Design the tooth that stops a twist-lock tool changer from turning back. It must take out all play, release with a thumb's push, and never be forced open by load.

Datum: the parting face of the changer. On the arm's side, a sliding latch 6 mm thick starts 1.3 mm behind that face and has a 4.00 mm reamed hole for you. Between latch and face the tooth passes a slot 5.2 mm wide. On the tool's side it runs in an aluminium track 5.8 mm wide and 4.4 mm deep, which ends in a notch. The notch will be cut to match your flank. A spring pushes the latch outward with about 2 N, and its travel is 3.5 mm. The load is 950 N, square to that travel. The changer is greased. 400 a year.

A square flank would hold the load but leave play; a wedge removes play but can be pushed back. I use both. The flank starts as a 16 degree wedge that the spring draws tight. Its slope, 0.29, is above the greased friction of the flank and the latch's guide together, about 2 x 0.12, so it doesn't jam. Behind it is a square land, 0.5 mm from the tooth's centre. If load drives the wedge back, the land meets the notch and can't slip.

The land is about 1.25 mm wide over 3.7 mm of depth, so 950 N presses the aluminium with about 205 MPa.

The body is 5 mm in diameter and reaches 4 mm into the track, clear of its floor. The shank is 4.02 mm for a press fit. Before the slot's wall helps, it bends under 950 N x 3.15 mm / 6.3 mm³, about 475 MPa, so I choose 42CrMo4, quenched and tempered, which yields at about 900 MPa. It is turned, then the flank is milled.

CAD program (CadQuery, mm):

```python
"""Latch tooth.

z = 0 is the latch's face, 1.3 mm behind the parting face. The shank points up into the latch, and y points outward, the way the spring pushes.
"""

from math import radians, tan
import cadquery as cq

GAP = 0.1
PRESS = 0.02
LATCH_T = 6
LATCH_AT = 4.3
TOOTH_D = 5
TOOTH_OUT = 4
TOOTH_SHANK = (4, 5.5)
WEDGE_KNEE = (0.5, 1.2)
WEDGE_ANGLE = 16
TOOTH_L = LATCH_AT - LATCH_T / 2 + TOOTH_OUT


def flank(low, high):
    """The locking flank about the tooth's centre: a wedge, then a square land that still locks if the wedge is forced back."""
    (u, v), slope = WEDGE_KNEE, tan(radians(WEDGE_ANGLE))
    return [(u + (v - low) * slope, low), (u, v), (u, high)]


def tooth_outside():
    shank, end, r = (TOOTH_SHANK[0] + PRESS) / 2, TOOTH_SHANK[1], TOOTH_D / 2
    return [(shank - 0.3, end), (shank, end - 0.5), (shank, 0), (r, 0), (r, 0.3 - TOOTH_L), (r - 0.3, -TOOTH_L)]


waste = (
    cq.Workplane("XY", origin=(0, 0, -TOOTH_L))
    .polyline([*flank(-TOOTH_D, TOOTH_D), (TOOTH_D, TOOTH_D), (TOOTH_D, -TOOTH_D)])
    .close()
    .extrude(TOOTH_OUT + 2 * GAP)
)
tooth = (
    cq.Workplane("XZ")
    .polyline([(0, TOOTH_SHANK[1]), *tooth_outside(), (0, -TOOTH_L)])
    .close()
    .revolve(360, (0, 0, 0), (0, 1, 0))
    .cut(waste)
)

result = tooth
```
